A proximity sensor's ferrite core, up to 8.16 mm across and 4 mm long, leaks some of its 640 kHz field sideways into the steel or aluminium bracket around it, and this piece has to stop that. It is glued round the core along its whole length and also centres it in a steel tube of 8.7 mm bore and a plastic cap of 8.75 mm bore. Yearly need: 200,000.

A field at this frequency is stopped by currents that circle in a good conductor. Copper's skin depth at 640 kHz is 0.08 mm, so a 0.2 mm wall is about 2.4 skin depths thick and still fits the narrow gap.

The ring is 8.6 mm outside, which leaves 0.05 mm all round in the tube, close enough to centre the core. Inside it is 8.2 mm, so the largest core of 8.16 mm still enters. It is 4 mm long and covers the core's full side.

It is made from a length of strip, closed round a mandrel on a multi-slide. The seam has to be welded: with an open one the current couldn't circle, and the field would pass. The weld is then rolled flush inside and out on an 8.2 mm mandrel, as a bead has only 0.02 mm of room at the largest core and 0.05 mm in the tube. Tumbling takes off the burrs.

The part in build123d (millimetres):

```python
"""Screen ring."""

from build123d import *

CORE_H = 4
SCREEN_D, SCREEN_WALL = 8.6, 0.2  # keeps the field out of the bracket

with BuildPart() as ring:
    with BuildSketch():
        Circle(SCREEN_D / 2)
        Circle(SCREEN_D / 2 - SCREEN_WALL, mode=Mode.SUBTRACT)
    extrude(amount=CORE_H)

result = ring.part
```
